- Function: carries the contact spring of one breaker pole and passes the drive's push to it, sliding upright.
- All heights count down from the spring's seat, with the breaker closed.
- The spring is 32 mm across outside and presses with 2,080 N.
- A 15.9 mm rod slides inside the sleeve. A slot through it, 10 mm wide and from 52.6 to 68.6 mm, leaves the cross pin room to travel. A nut on it, 22 mm across, stands at 74 mm; after 2 mm of relative travel it must meet the sleeve's foot.
- A 10 mm cross pin at 59.1 mm joins two links, whose inner faces are 24 mm apart. They lean 8.7° when closed.
- A fixed acetal guide with a 23 mm bore lies from 17 to 35 mm. The sleeve drops 11.1 mm through it to open.
- −40 to +40 °C without sticking; 10,000 operations.
- We need 1,800 a year.

The links push at a slant, so the sleeve is a plunger as well as a spring seat: the guide has to take 2,080 × tan 8.7° = 320 N sideways when closed, and about 440 N as the contacts meet. I turn it from C45 in one piece, with a reamed bore and cross hole.

The outside is 22.7 mm, 0.3 mm less than the guide. Acetal shrinks in frost, by about 23 × 60 K × 0.00011 = 0.15 mm at −40 °C, so a closer fit could bind. 

The bore is 16 mm, which leaves a wall of 3.35 mm. The pin presses on it with 2,080 / (2 × 3.35 × 10) = 31 MPa.

The flange is 34 mm across, to carry the whole spring, and 4 mm thick. When open it still stands 1.9 mm above the guide. The sleeve is 72 mm long, so that the nut meets its foot after the 2 mm of wipe.

The part in build123d (millimetres):

```python
"""Spring sleeve. Here z counts upward from the guide's underside, 35 mm below the spring's seat."""

import math
from build123d import *

def polar(radius, angle, centre=(0, 0)):
    return (centre[0] + radius * math.cos(math.radians(angle)), centre[1] + radius * math.sin(math.radians(angle)))


EDGE = 0.5
BOX_L = 900
BOX_TOP = 215
PUSH_D = 16
PUSH_LOW = -37
PLUNGER_D = 23
SPRING_SEAT = 35
GUIDE_PLAY = 0.3  # off the spring sleeve, as its acetal guide shrinks in frost
PIVOT_Z = 135
PIN_D = 10
KNEE_ARM = 22
KNEE_ANGLE = 76
LINK_L = 35
KNEE = polar(KNEE_ARM, KNEE_ANGLE)
WRIST = KNEE[1] + math.sqrt(LINK_L**2 - KNEE[0] ** 2)
WRIST_H = PIVOT_Z + WRIST - BOX_TOP


def bent_line(points, closed=False):
    """A line through (x, y) or (x, y, corner radius)."""
    spots, edges = [], []
    for k, point in enumerate(points):
        here = Vector(point[:2])
        if len(point) == 2 or not point[2]:
            spots.append((here, None, here))
            continue
        back, ahead = ((Vector(points[(k + s) % len(points)][:2]) - here).normalized() for s in (-1, 1))
        half = math.radians(back.get_angle(ahead)) / 2
        reach = point[2] / math.tan(half)
        spots.append((here + back * reach, here + (back + ahead).normalized() * (point[2] / math.sin(half) - point[2]), here + ahead * reach))
    for k, (start, middle, end) in enumerate(spots):
        if middle is not None:
            edges.append(Edge.make_three_point_arc(start, middle, end))
        following = spots[(k + 1) % len(spots)][0]
        if (closed or k + 1 < len(spots)) and (following - end).length > 1e-6:
            edges.append(Edge.make_line(end, following))
    return Wire(edges)


def facing_up(wire):
    face = Face(wire)
    return face if face.normal_at().Z > 0 else -face


def outline(*points):
    return facing_up(bent_line(points, closed=True))


def section(*points):
    """Half of a round piece, as (radius, z) or (radius, z, corner radius)."""
    return Plane.XZ * outline(*points)


def steps(start, *lengths, bore=0, edge=EDGE):
    """The points of a turned piece that begins at start, from (diameter, where it ends); both ends are chamfered."""
    points, at = [], start
    for diameter, end in lengths:
        points += [(diameter / 2, at), (diameter / 2, end)]
        at = end
    if edge:
        first, last = points[0][0], points[-1][0]
        points = [(first - edge, start), (first, start + edge), *points[1:-1], (last, at - edge), (last - edge, at)]
    return [(bore / 2, start), *points, (bore / 2, at)]


def drill(places, diameter, depth=None, plane=Plane.XY):
    """Holes square to a plane, through the piece or as deep as that to either side."""
    with Locations(*[plane.location * Pos(*place) for place in places]):
        Cylinder(diameter / 2, 2 * (depth or BOX_L), mode=Mode.SUBTRACT)


with BuildPart() as sleeve:
    revolve(section(*steps(PUSH_LOW, (PLUNGER_D - GUIDE_PLAY, SPRING_SEAT - 4), (34, SPRING_SEAT), bore=PUSH_D)))
    drill([(0, WRIST_H)], PIN_D, plane=Plane.XZ)

result = sleeve.part
```
